Please design the fixed axle for the intermediate gear of a small flapping-wing aircraft. The gear turns at 5,400 rpm.

Datum: the front face of a 1.5 mm aluminium plate, square to the axis, with a 3.0 mm finished hole.

- **Gear:** hub 7 mm long, bore 2.0 mm, rear face 0.55 mm ahead of the datum. It needs about 0.1 mm of end play.
- **Fuselage tube:** 2.0 mm outside, on the same axis. It starts 1.5 mm behind the datum, runs aft, and is held by this axle.
- **Nylon boss:** bore 3.2 mm, 2.5 mm long, slipped on directly behind the plate.

A moving rod passes 11.5 mm ahead of the datum. A second plate stands 15 mm behind it, and only the tube goes through that one. The worst tooth forces are 13.4 N, 5 mm ahead of the datum, and 3 N, 2.4 mm ahead. The gear can only be fitted from the front. Dry indoor use; 10 a year.

The gear has support on one side only, so the axle is a short cantilever. The tooth forces act about 4.5 and 1.9 mm ahead of the flange: 13.4 × 4.5 + 3 × 1.9 = 66 N mm, or 91 MPa on a 1.95 mm journal. Free-cutting 303 stainless carries that without heat treatment, and every feature is turned.

The journal leaves 0.05 mm of play in the gear's bore. A 4.5 mm flange, 0.5 mm thick, stops against the plate and sets the gear's position. A groove for a standard 1.5 mm E-clip leaves 7.1 mm for the 7 mm hub.

Behind the flange the body is 2.95 mm across, with 0.05 mm for adhesive in the plate, and 7 mm long. A 2.05 mm socket, 5.5 mm deep, takes the tube. It starts at the plate's rear face, so the axle is solid where the plate grips it.

The model, in build123d:

```python
"""Gear axle."""

from build123d import *

BORE = 2  # the gear's reamed bore, which runs, lightly greased, on the journal
RUNNING_PLAY = 0.05
JOURNAL = BORE - RUNNING_PLAY
END_PLAY = 0.1
GLUE_GAP = 0.05
LEAD_IN = 0.3
EDGE_BREAK = 0.15  # also the fall of a seat's lead-in
CLIP_GROOVE_D = 1.5
CLIP_GROOVE_W, CLIP_LAND = 0.45, 1.1
HUB_L = 7  # of the compound gear
BUSH_L = 8.8
FRONT_T = 1
FRONT_BAY = 18.9
MIDDLE_X = FRONT_T + FRONT_BAY
BOOM_D = 2
AXLE_D, AXLE_SOCKET_L, AXLE_SOCKET_DEPTH = 3, 7, 5.5
AXLE_FLANGE_D, AXLE_FLANGE_T = 4.5, 0.5
BOOM_X = MIDDLE_X + AXLE_SOCKET_L - AXLE_SOCKET_DEPTH


def half_section(points):
    """A turned piece's half section from (diameter, z) points, to revolve about z."""
    with BuildSketch(Plane.XZ) as sketch:
        with BuildLine():
            Polyline(*[(d / 2, z) for d, z in points], close=True)
        make_face()
    return sketch.sketch


def clipped_end(z, d=JOURNAL):
    """Section points of a journal's lower end, whose E-clip bears at z."""
    groove = z - CLIP_GROOVE_W
    end = groove - CLIP_LAND
    return [(0, end), (d - 2 * LEAD_IN, end), (d, end + LEAD_IN), (d, groove), (CLIP_GROOVE_D, groove), (CLIP_GROOVE_D, z), (d, z)]


AXLE_CLIP_Z, CRANK_AXLE_CLIP_Z = (-AXLE_FLANGE_T - hub - END_PLAY for hub in (HUB_L, BUSH_L))
journal = JOURNAL
clip_z = AXLE_CLIP_Z
socket_l = AXLE_SOCKET_L
root_r = 0

seat = AXLE_D - GLUE_GAP
with BuildPart() as axle:
    revolve(half_section([*clipped_end(clip_z, journal), (journal, -AXLE_FLANGE_T), (AXLE_FLANGE_D, -AXLE_FLANGE_T), (AXLE_FLANGE_D, 0), (seat, 0),
                          (seat, socket_l - LEAD_IN), (seat - 2 * EDGE_BREAK, socket_l), (0, socket_l)]), Axis.Z)
    if root_r:
        shoulder = axle.edges().filter_by(GeomType.CIRCLE).filter_by_position(Axis.Z, -AXLE_FLANGE_T - END_PLAY, -END_PLAY)
        fillet(shoulder.sort_by(SortBy.RADIUS)[0], root_r)
    with Locations((0, 0, socket_l)):
        Hole((BOOM_D + GLUE_GAP) / 2, MIDDLE_X + socket_l - BOOM_X)

result = axle.part
```
